An implant needle runs out past a surgical punch to set hair grafts. Its slide sits to one side and above, and an arm from the slide ends near the needle. This part bridges the rest. Datum: y = z = 0 on the needle; x = 0 at the arm's front face, forward positive.

- Arm's face: y = 28.5 to 35.5, z = 23.5 to 37; M3 threads at y = 32, z = 27 and 33.5.
- Needle hub: 5 mm shank, with a 7 mm grip whose rear face stops at x = 6. It is pushed in from the front and changed for each patient.
- The needle must be lined up once, at assembly, within about 0.2 mm. Its mate is a 4.1 mm guide hole in the tool's frame, on the needle's line; with the slide drawn back, the hole's mouth is at x = -24.
- Travel: 42 mm forward; 20 N along the needle.
- The punch's holder lies below, its top at z = -9.
- 50 a year.

The hub's stop and the arm's face are 6 mm apart, so a flat plate 6 mm thick joins them without a step. It runs diagonally from the needle up to the arm, about 10 mm wide at the needle and 16 mm at the screws.

The push acts some 44 mm from the screws. Taken as a 10 × 6 mm strip throughout, the plate bends 20 × 44³ / (3 × 69,000 × 180) = 0.05 mm, which a needle in skin can bear. That is why it is 6061-T6 and not plastic.

A reamed 5 mm hole guides the shank, and an M3 set screw from the free side holds it. The lower edge, at z = -4.5, clears the punch's holder by 4.5 mm. The two mounting holes are 3.4 mm, so the bracket can shift by 0.2 mm while a gauge pin lines it up. It can also turn, as the screws are only 6.5 mm apart: that moves the needle by up to 0.4 / 6.5 × 44 = 2.7 mm either way. After that it stays on, held in line by the screws' grip alone; if it is ever loosened or knocked, it needs the gauge pin again.

CAD program (build123d, mm):

```python
"""Needle bracket. Holds the implant needle's hub. It is set once, on a gauge pin through the frame's guide hole, and stays on.
The origin here is the punch's tip: the arm's front face lies at x = -38, and the needle at y = 0, z = 13."""

from typing import NamedTuple
from build123d import *

FRAME_WIDTH = 28
FRAME_FRONT = -38
IMPLANT_Z = 13
SLIDE_HEIGHT = 10
CARRIAGE = (14, 4.5)
IMPLANT_ARM, BRACKET_THICK, BRACKET_SCREWS = (7, 36.5, 50), 6, (40, 46.5)  # thickness, and its beam's foot and top
NEEDLE_HUB = (5, 7)
BRACKET_CHEEK = 8
HIGH = (Align.CENTER, Align.CENTER, Align.MAX)
PITCH = {2: 0.4, 2.5: 0.45, 3: 0.5, 4: 0.7, 5: 0.8, 6: 1, 8: 1.25, 10: 1.5, 12: 1.75}
CLEARANCE = {2: 2.4, 2.5: 2.9, 3: 3.4, 4: 4.5, 5: 5.5, 6: 6.6, 8: 9, 10: 11}
HEAD_D = {2: 3.8, 2.5: 4.5, 3: 5.5, 4: 7, 5: 8.5, 6: 10, 8: 13, 10: 16}


def facing(at, way):
    """A place for a hole or screw: on a face, with z out of it."""
    return Plane(at, z_dir=way).location


class Bore(NamedTuple):
    """One line of a piece's hole table."""
    place: Location
    d: float
    depth: float
    kind: str  # drill, flat, ream, bore, sink or tap


def drill(piece, places, d, depth, kind="drill"):
    with Locations(*places):
        if kind == "sink":
            Cone(d / 2 - depth, d / 2, depth, align=HIGH, mode=Mode.SUBTRACT)
        else:
            Cylinder(d / 2, depth, align=HIGH, mode=Mode.SUBTRACT)
    piece.holes = [*getattr(piece, "holes", []), *(Bore(place, d, depth, kind) for place in places)]


def tap(piece, places, m, depth, blind=False):
    drill(piece, places, round(m - PITCH[m] + 0.001, 2 if m < 3 else 1), depth + 2 * PITCH[m] * blind)
    drill(piece, places, m, depth, "tap")


def clear(piece, places, m, depth, counterbore=0, countersunk=False):
    drill(piece, places, CLEARANCE[m], depth)
    if counterbore:
        drill(piece, places, HEAD_D[m] + (0.5 if m < 6 else 1), counterbore, "flat")
    if countersunk:
        drill(piece, places, 2.24 * m, (2.24 * m - CLEARANCE[m]) / 2, "sink")


def drilled(piece):
    """The piece with its hole table."""
    piece.part.holes = piece.holes
    return piece.part


FLANK_FACE = FRAME_WIDTH / 2 + SLIDE_HEIGHT + CARRIAGE[1]  # y of the arm's inner face


def bracket_screws(x):
    return [facing((x, FLANK_FACE + IMPLANT_ARM[0] / 2, z), (1, 0, 0)) for z in BRACKET_SCREWS]


def on_line(x, z=0, way=1):
    return [facing((x, 0, z), (way, 0, 0))]


def needle_hub_screw():
    return [facing((FRAME_FRONT + BRACKET_THICK / 2, -BRACKET_CHEEK, IMPLANT_Z), (0, -1, 0))]


front, r, (thick, beam, top) = FRAME_FRONT + BRACKET_THICK, NEEDLE_HUB[1] / 2 + 1, IMPLANT_ARM
with BuildPart() as bracket:
    with BuildSketch(Plane.YZ.offset(FRAME_FRONT)) as outline:
        Polygon((-BRACKET_CHEEK, IMPLANT_Z - r), (r, IMPLANT_Z - r), (FLANK_FACE + thick + 1, beam), (FLANK_FACE + thick + 1, top), (FLANK_FACE - 1, top), (0, IMPLANT_Z + r),
                (-BRACKET_CHEEK, IMPLANT_Z + r), align=None)
        fillet(outline.vertices().filter_by(lambda v: v.X == 0), 4)
        fillet(outline.vertices().filter_by(lambda v: v.X == -BRACKET_CHEEK or v.X >= r), 2)
    extrude(amount=BRACKET_THICK)
    clear(bracket, bracket_screws(front), 3, BRACKET_THICK)
    drill(bracket, on_line(front, IMPLANT_Z), NEEDLE_HUB[0], BRACKET_THICK, "ream")
    tap(bracket, needle_hub_screw(), 3, BRACKET_CHEEK - 1)

result = drilled(bracket)
```
